A small lid closes a spare cable port in the connector plate of an industrial robot. The joint between them needs a seal.

- Plate: flat painted steel with a Ø22 port. All positions are from the port's centre.
- Lid: 58 × 42 mm, corners of 3 mm radius, with a Ø30 recess in its underside, central over the port.
- Four M4 screws on a 48 × 32 mm rectangle pass through the joint. They draw the lid down until 1.2 mm is left between the faces.
- Keep out dust and splashes at 0 to 40 °C, with traces of oil and grease.
- The lid comes off occasionally to add a connector.
- 600 a year.

Both faces are flat and the gap is given, so a flat gasket does the job. I use nitrile, which tolerates the oil and grease, cut from sheet on a steel-rule die.

The sheet is 1.5 mm thick. Drawn down to 1.2 mm it is squeezed by a fifth, enough to follow the paint. Rubber keeps its volume, so its edges bulge: a band 6 mm wide grows to 7.5 mm at most. There is room for that in the lid's recess and outside the lid.

The outline follows the lid. The opening is Ø30, like the lid's recess, not Ø22 like the port: a smaller opening would leave a 4 mm ring of rubber under the recess with nothing pressing on it. The narrowest sealing band is then 21 − 15 = 6 mm, at the long sides.

The screw holes are Ø4.5, which leaves 2.75 mm of rubber to the edges and lets the screws pass freely when the lid is refitted.

The part in FreeCAD (millimetres):

```python
"""Lid gasket, as cut, in the robot's coordinates: it stands upright, with the port's axis along y at x = -68, z = 138.
The plate's face is at y = -389.2 and the lid's at y = -390.4; the unsqueezed gasket reaches 0.15 into each."""

import FreeCAD as App
import Part
from FreeCAD import Vector

SHEET = 5
CLEAR = {3: 3.4, 4: 4.5, 5: 5.5, 6: 6.6, 8: 9, 10: 11, 12: 13.5, 16: 17.5, 20: 22}
GASKET_T, GASKET_GAP = 1.5, 1.2  # flat gaskets as cut, and as the screws draw them down
BOX_Y = -383
LID_AT = (-68, 138)
LID_SIZE, LID_SCREWS, LID_HOLE = (58, 42, 10), (48, 32), 22


def grid(size, centre=(0, 0)):
    return [(centre[0] + u * size[0] / 2, centre[1] + v * size[1] / 2) for u, v in ((-1, -1), (1, -1), (1, 1), (-1, 1))]


def sized(points, d):
    return [(*p, d) for p in points]


PLATE_Y = BOX_Y - GASKET_GAP
OUTSIDE_Y = PLATE_Y - SHEET
SQUEEZE = (GASKET_T - GASKET_GAP) / 2  # on each face

low_y = OUTSIDE_Y + SQUEEZE - GASKET_T
x, z = grid(LID_SIZE, LID_AT)[0]
sheet = Part.makeBox(LID_SIZE[0], GASKET_T, LID_SIZE[1], Vector(x, low_y, z))
corners = [e for e in sheet.Edges if abs(e.Length - GASKET_T) < 1e-6]
sheet = sheet.makeFillet(3, corners)

holes = sized(grid(LID_SCREWS, LID_AT), CLEAR[4]) + sized([LID_AT], LID_HOLE + 8)
result = sheet.cut([Part.makeCylinder(d / 2, GASKET_T + 2, Vector(x, low_y - 1, z), Vector(0, 1, 0)) for x, z, d in holes])
Part.show(result)
```
